Design the outer skin of the right-hand equipment box of a walk-in air shower. It shows on three sides, is wiped daily with alcohol, and must present no seam or screw head there. The box is 1000 mm deep, 2060 high and 218 wide from its outer face to the plane where two door frames and an inner wall attach.

Heights are from the skin's foot. Each door frame takes four M5 screws, 12 mm behind the end face, at 260, 760, 1260 and 1790, and needs 0.8 mm of play for plumbing. The inner wall takes seven 4 mm rivets a side, 422 mm from mid-depth, at 105 and every 290 above. On the exit end, three 22 mm fittings sit 109 mm from the outer face, at 1713, 1799 and 1885.

Air at up to 730 Pa presses from inside between 500 and 1655; separate ribs divide that height into four. 400 are needed a year.

Three visible sides without a seam mean one sheet round all three, folded into a C. I choose brushed 304 stainless steel, which stands alcohol and detergent, laser-cut and then folded on a long brake with an inner radius of 2.5 mm.

The thickness is 0.91 mm. The ribs leave bays of 289 mm, and a strip of that span clamped at both edges bulges about 1 mm under 730 Pa. The blank is roughly 1.6 x 2.06 m, so the shell weighs 1.6 x 2.06 x 0.91 x 7.9 = 24 kg. Thicker sheet would add mass where the ribs already do the work.

Both ends turn inward as lips 88 mm wide. They carry the joints to frames and inner wall, out of sight: the frame screws near the corner, and the rivets 10 mm from the raw edge. The frame holes are 6.6 mm, which gives an M5 screw its 0.8 mm of play each way. The three holes in the exit end are 22.3 mm, the standard size for such fittings.

The blank measures 1603 mm across the folds, and 304 this thin is stocked only up to about 1500 mm wide, so a single sheet would be some 103 mm too narrow. The outer 60 mm of each lip is therefore a separate strip, butt-welded on in the flat along its whole length and ground flush, which leaves a main sheet of 1603 - 2 x 60 = 1483 mm. The holes are laser-cut after that, on a bed 2 m wide, so that the welds' shrinkage can't shift them. The two seams run 28 mm from the end faces, hidden by the door frames, and the three visible sides stay in one piece.

The part in CadQuery (millimetres):

```python
"""Right side shell."""

import cadquery as cq

SKIN = 0.91
LONG_R = 2.5  # inner radius of the pieces that are folded on the long brake
CLEAR = {3: 3.4, 4: 4.5, 5: 5.5, 6: 6.6, 8: 9}  # ISO 273 clearance holes
RIVET_HOLE = 4.1
DEPTH, HEIGHT = 1000, 2100
BASE_H = 40
COLUMN_W = 218
CHAMBER_H, FRAME_D = 1950, 90
Y_END = DEPTH / 2
Y_WALL = Y_END - FRAME_D
SHELL_LIP = 88
WALL_FOOT = 22
WALL_RIVETS, WALL_RIVET_PITCH = 7, 290
FRAME_SCREW_IN = 12
JAMB_SCREW_ZS = (300, 800, 1300, 1830)
Z_STOP, FITTING_PITCH = 1753, 86
PANEL_HOLE = 22.3  # IEC 60947-5-1
REACH = 8

lip = Y_END - SHELL_LIP
height = HEIGHT - BASE_H

# the folded sheet, open between its two lips; the outer 60 of each lip is a strip,
# butt-welded on in the flat and ground flush, so it is drawn in one with the sheet
outside = (
    cq.Workplane("XY", origin=(-COLUMN_W / 2, 0, 0))
    .box(COLUMN_W, DEPTH, height, centered=(True, True, False))
    .edges("|Z")
    .fillet(LONG_R + SKIN)
)
inside = (
    cq.Workplane("XY", origin=(-COLUMN_W / 2, 0, 0))
    .box(COLUMN_W - 2 * SKIN, DEPTH - 2 * SKIN, height, centered=(True, True, False))
    .edges("|Z")
    .fillet(LONG_R)
)
opening = cq.Workplane("XY", origin=(-COLUMN_W, 0, 0)).box(
    4 * SKIN, 2 * lip, height, centered=(True, True, False)
)
shell = outside.cut(inside).cut(opening)

# column stop, green lamp and red lamp
fittings = (
    cq.Workplane("XZ", origin=(-COLUMN_W / 2, Y_END, Z_STOP - BASE_H))
    .pushPoints([(0, k * FITTING_PITCH) for k in range(3)])
    .circle(PANEL_HOLE / 2)
    .extrude(REACH, both=True)
)

jamb_screws = (
    cq.Workplane("YZ", origin=(-COLUMN_W, 0, 0))
    .pushPoints([(s * (Y_END - FRAME_SCREW_IN), z - BASE_H) for s in (-1, 1) for z in JAMB_SCREW_ZS])
    .circle(CLEAR[6] / 2)  # wide, to plumb the frames
    .extrude(REACH, both=True)
)

rivets = (
    cq.Workplane("YZ", origin=(-COLUMN_W, 0, CHAMBER_H / 2))
    .rarray(2 * (Y_WALL + WALL_FOOT / 2 + 1), WALL_RIVET_PITCH, 2, WALL_RIVETS)
    .circle(RIVET_HOLE / 2)
    .extrude(REACH, both=True)
)

result = shell.cut(fittings).cut(jamb_screws).cut(rivets)
```
